Please design the hood body of an aquarium light. It bridges an 800 mm class tank, carries up to three lamp tubes and stands on two sliding feet. Heights are from its lower edge, widths from its centre plane.

- Tubes: 26 mm diameter, axes 14.4 up, at 0 and ±32.
- Feet: at each side a neck 3 high enters the wall, its top at 13.5, and carries the hood. Behind the wall runs a bar 3.2 thick, inner face at 54.7, from 10 to 19.7 up. Its rubber pad needs a ceiling at 20.
- The necks stand 28.7 inboard of the tank's outer faces; tanks reach 810 long.
- Tube holders hang from two ledges 1.6 thick, undersides at 29. Their stem is 13.2 wide; their wings reach ±21.7 and need 3 mm above the ledges.
- End caps: four 2.9 mm thread-forming screws each, at ±54.5, 5.5 and 28 up.

Total load is 22 N, sag at most 2 mm. The air is damp. Overall width is limited to 125, height to 40. We build 10,000 a year.

Everything that mates with this body either slides along it or enters at its ends, so one constant section does the whole job: extruded aluminium 6063-T6, sawn and anodised against the damp.

The longest tank needs at least 810 − 2 × 28.7 = 753 mm. I take 764, which reaches 821. The section is 120 × 36 with 1.6 mm walls. Two side walls alone would sag about 0.2 mm under 22 N.

Each side has a 3.5 mm groove for the neck, and behind it a slot 4.2 deep and 10 high. That leaves the bar 0.5 mm to each side. The slot rises above the groove, so the wall's upper lip keeps the bar in.

The ledges leave a 34 mm gap for the holders' stem, under a channel 44 wide and 3.3 high. The screw ports are 2.3 mm bores with a 1.3 mm slit, so no part of the section is a closed hollow and the die stays simple. Outer shoulders have a 10 mm radius, and small corners 0.4.

The part in CadQuery (millimetres):

```python
"""Housing."""

import math

import cadquery as cq

LENGTH, WIDTH, HEIGHT, SHOULDER_R = 764, 120, 36, 10
WALL, EDGE_R = 1.6, 0.4
BAND_W, BAND_DEPTH = 44, 0.5
GROOVE_Y, GROOVE_W = 10, 3.5
SLOT_DEPTH, SLOT_H = 4.2, 10  # slot that rises behind the groove's upper lip
RAIL_Y, LEDGE = 29, 5  # holder rails under the roof
PORT_X, PORT_YS = 54.5, (5.5, 28)
SLOT_X, SLOT_Y = WIDTH / 2 - WALL - SLOT_DEPTH, GROOVE_Y + SLOT_H / 2
PILOT_D = 2.3
PORT_SLIT = 1.3
ABOVE = (True, False, True)


def corners(body, shortest):
    """The sharp lengthwise edges of a body whose two neighbours in the section are long enough to take a radius."""
    rim = body.faces(">Z").edges().vals()

    def sharp(edge):
        tip = max(edge.startPoint(), edge.endPoint(), key=lambda p: p.z)
        meeting = [
            (e.Length(), e.tangentAt(end))
            for e in rim
            for end in (0, 1)
            if (e.positionAt(end) - tip).Length < 1e-4
        ]
        (first, one_way), (second, other_way) = meeting
        return min(first, second) > shortest and abs(one_way.dot(other_way)) < 0.99

    return body.edges("|Z").filter(sharp)


def hood_outline(grow):
    return (
        cq.Workplane("XY")
        .box(WIDTH + 2 * grow, HEIGHT + grow, LENGTH, centered=ABOVE)
        .edges("|Z and >Y")
        .fillet(SHOULDER_R + grow)
    )


def bar(x, y, width, height):
    """A full-length bar that stands on y, centred on x."""
    return cq.Workplane("XY", origin=(x, y, 0)).box(width, height, LENGTH, centered=ABOVE)


housing = hood_outline(0).cut(hood_outline(-WALL))

# sunk band, with the holder rails under its edges
band_top = (BAND_W + BAND_DEPTH) / 2
band_floor = band_top - BAND_DEPTH / math.tan(math.radians(60))
band = (
    cq.Workplane("XY", origin=(0, HEIGHT, -LENGTH / 2))
    .polyline([(-band_top, 0), (-band_floor, -BAND_DEPTH), (band_floor, -BAND_DEPTH), (band_top, 0)])
    .close()
    .extrude(LENGTH)
)
housing = (
    housing.union(bar(0, RAIL_Y, BAND_W + 2 * WALL, HEIGHT - RAIL_Y))
    .cut(bar(0, RAIL_Y, BAND_W - 2 * LEDGE, WALL))
    .cut(bar(0, RAIL_Y + WALL, BAND_W, HEIGHT - BAND_DEPTH - RAIL_Y - 2 * WALL))
    .cut(band)
    .intersect(bar(WIDTH / 2, 0, WIDTH, HEIGHT))
)

# side groove, and the slot for the feet behind it
slot_mid = SLOT_X + SLOT_DEPTH / 2
housing = (
    housing.union(bar(slot_mid, GROOVE_Y - WALL, SLOT_DEPTH + 2 * WALL, SLOT_H + 2 * WALL))
    .cut(bar(slot_mid, GROOVE_Y, SLOT_DEPTH, SLOT_H))
    .cut(bar(WIDTH / 2 - WALL / 2, GROOVE_Y, WALL, GROOVE_W))
)

# open screw ports
for y, mouth in zip(PORT_YS, (270, 205)):
    port = cq.Workplane("XY").transformed(rotate=(0, 0, mouth), offset=(PORT_X, y, -LENGTH / 2))
    housing = (
        housing.union(port.circle(PILOT_D / 2 + WALL).extrude(LENGTH))
        .union(port.center(-1.25 * WALL, 0).rect(2.5 * WALL, PILOT_D + 2 * WALL).extrude(LENGTH))
        .cut(port.circle(PILOT_D / 2).extrude(LENGTH))
        .cut(port.center((PILOT_D + WALL) / 2, 0).rect(PILOT_D + WALL, PORT_SLIT).extrude(LENGTH))
    )

housing = housing.mirror("YZ", union=True)
result = corners(housing, 1).fillet(EDGE_R)
```
